A gearmotor overhangs the front of a packing machine's base, and trolleys roll along that side. A low bumper beside it must stop them from sliding beneath the motor.
- It stands on the base's front tube: level top 100 mm deep from front to back, 290 mm above the floor. The motor's post stands against one side of the bumper there.
- It must reach at least 150 mm out from the base's front face.
- It must stay below 400 mm above the floor, clear of the motor's mounting.
- Knock: 1 kN sideways at the tip.
- The front end must be closed, with no raw edge.
- Yearly need: 40.

A bumper that is knocked sideways wants equal strength in every direction, which points to square tube. S235 tube, 50 × 50 × 3 mm, is sawn to 270 mm and needs no other work.

Of that length, 100 mm lies across the full depth of the base tube, for a long weld along the free side, and 170 mm stands out in front. A 1 kN knock at the tip gives 170 N m at the base's edge. With a section modulus of about 7,800 mm³, that is some 22 N/mm², so the tube stays straight.

Its top is at 340 mm, below the motor's mounting. The front end takes the same square cap as the machine's guide posts, which closes off the raw edge.

The model, in FreeCAD:

```python
"""Motor fender. The origin is the middle of its rear end; the base's front face is at y = -100, and the base's top, 290 above the floor, at z = -25."""

import FreeCAD as App
import Part
from FreeCAD import Vector

SMALL_TUBE, SMALL_WALL = 50, 3
FENDER_L = 270


def rounded_bar(w, h, r, a, b):
    """A rectangular bar along Y from a to b, with its long edges rounded."""
    bar = Part.makeBox(w, b - a, h, Vector(-w / 2, a, -h / 2))
    long_edges = [e for e in bar.Edges if abs(e.Vertexes[0].Y - e.Vertexes[1].Y) > 1e-6]
    return bar.makeFillet(r, long_edges)


def hollow(w, h, wall, a, b):
    """A cold-formed rectangular tube along Y from a to b."""
    outer = rounded_bar(w, h, 2 * wall, a, b)
    inner = rounded_bar(w - 2 * wall, h - 2 * wall, wall, a, b)
    return outer.cut(inner)


result = hollow(SMALL_TUBE, SMALL_TUBE, SMALL_WALL, -FENDER_L, 0)
Part.show(result)
```
